Measured from the motor's flange, along its shaft:

- Job: pass a servo motor's torque to the gear that turns a robot's base.
- Shaft: 22 mm, from a shoulder at 8 mm to its end at 45 mm. Key 6 mm wide and 30 mm long, its top 13.5 mm from the axis; M6 thread in the end, for a 28 mm washer.
- Mating gear: module 2, 78 teeth, 102 mm away, teeth from 30 to 44 mm.
- The pinion enters with the motor, through a 60 mm hole.
- Peak torque 15 N m, both ways; up to 4,050 rpm; greased.
- Backlash of the pair: 0.2 mm at most.
- It must come off the shaft in service without a press.
- 600 a year.

Module 2 at 102 mm leaves 24 teeth for the pinion. Its tip is 52 mm, so it passes the 60 mm hole with 4 mm all round. The teeth run from 28 to 45.5 mm and cover the gear's face with at least 1.5 mm at each end. Behind them a 38 mm hub reaches back to the shaft's shoulder.

The pinion ends 0.5 mm beyond the shaft, so the end washer clamps the pinion and not the shaft. The keyway is 6.06 mm wide and slides over the key by hand. The key sees 15 / 0.011 ≈ 1,360 N, about 18 MPa on its side, and 7 mm of steel remains between keyway and tooth root.

I use 42CrMo4, turned, broached, hobbed and induction hardened, with only the bore ground. The flanks stay as hardened, and 0.09 mm of backlash is this gear's half.

CAD program (build123d, mm):

```python
"""J1 pinion."""

import math
from types import SimpleNamespace as Sizes
from build123d import *

FRAME_130 = dict(frame=130, flange=13, spigot=110, spigot_h=5, pcd=145, m=8, shaft=22, shaft_l=45, cap=84, cap_l=28, bell_l=13)
J1_MOTOR = Sizes(**FRAME_130, length=165, socket=34, watts=2000, torque=6.4, amps=10.7, rpm=5000, grams=7400)
KEY_W = 6
KEY_FLOOR = 13.8
PINION_KEYWAY_W = KEY_W + 0.06


def half_section(points):
    """The face of (radius, z) points, ready to revolve about Z."""
    return Face(Wire.make_polygon([(r, 0, z) for r, z in dict.fromkeys(points)]))


J1_MODULE = 2
J1_PINION_TEETH = 24


def lathe_work(outside, inside=()):
    """Revolves (diameter, z) points: the outside, and the bore if there is one, both with z rising."""
    ends = [(d / 2, z) for d, z in inside[::-1]] or [(0, outside[-1][1]), (0, outside[0][1])]
    revolve(half_section([(d / 2, z) for d, z in outside] + ends), Axis.Z)


def involute_gear(module, teeth, backlash):
    """The face of a 20 degree spur gear, with a tooth on +X."""
    pitch = module * teeth / 2
    base, tip, root = pitch * math.cos(math.radians(20)), pitch + module, pitch - 1.25 * module
    roll = lambda r: math.sqrt(max(r * r / base ** 2 - 1, 0)) - math.acos(min(base / r, 1))
    half = lambda r: (math.pi * module / 2 - backlash) / (2 * pitch) + roll(pitch) - roll(r)
    polar = lambda r, a: Vector(r * math.cos(a), r * math.sin(a))
    radii, step, edges = [root + (tip - root) * k / 5 for k in range(6)], 2 * math.pi / teeth, []
    for k in range(teeth):
        rising, falling = ([polar(r, k * step + way * half(r)) for r in radii] for way in (-1, 1))
        edges += [Edge.make_spline(rising), Edge.make_three_point_arc(rising[-1], polar(tip, k * step), falling[-1]), Edge.make_spline(falling[::-1]),
                  Edge.make_three_point_arc(falling[0], polar(root, (k + 0.5) * step), polar(root, (k + 1) * step - half(root)))]
    return Face(Wire(edges))


def cut_teeth(gear):
    """Takes the tooth gaps out of a turned blank."""
    rim_face = Face(Wire.make_circle(gear.tip / 2 + 1), [involute_gear(gear.module, gear.teeth, gear.backlash).outer_wire()])
    extrude(Pos(0, 0, gear.z0) * rim_face, gear.z1 - gear.z0, dir=(0, 0, 1), mode=Mode.SUBTRACT)


J1_BACKLASH = 0.18


def spur(module, teeth, backlash, z0, z1):
    """Each gear of a pair has half of their backlash."""
    return Sizes(module=module, teeth=teeth, z0=z0, z1=z1, tip=module * (teeth + 2), backlash=backlash / 2)


SHAFT_SHOULDER = 8
J1_PINION = spur(J1_MODULE, J1_PINION_TEETH, J1_BACKLASH, 28, J1_MOTOR.shaft_l + 0.5)
J1_PINION_OUT = [(37, SHAFT_SHOULDER), (38, SHAFT_SHOULDER + 0.5), (38, J1_PINION.z0), (J1_PINION.tip, J1_PINION.z0), (J1_PINION.tip, J1_PINION.z1)]
J1_PINION_IN = [(J1_MOTOR.shaft + 1, SHAFT_SHOULDER), (J1_MOTOR.shaft, SHAFT_SHOULDER + 0.5), (J1_MOTOR.shaft, J1_PINION.z1)]


def keyway(z0, z1, width=KEY_W):
    with Locations((0, 0, z0)):
        Box(KEY_FLOOR, width, z1 - z0, align=(Align.MIN, Align.CENTER, Align.MIN), mode=Mode.SUBTRACT)


with BuildPart() as pinion:
    lathe_work(J1_PINION_OUT, J1_PINION_IN)
    keyway(SHAFT_SHOULDER, J1_PINION.z1, PINION_KEYWAY_W)
    cut_teeth(J1_PINION)

result = pinion.part
```
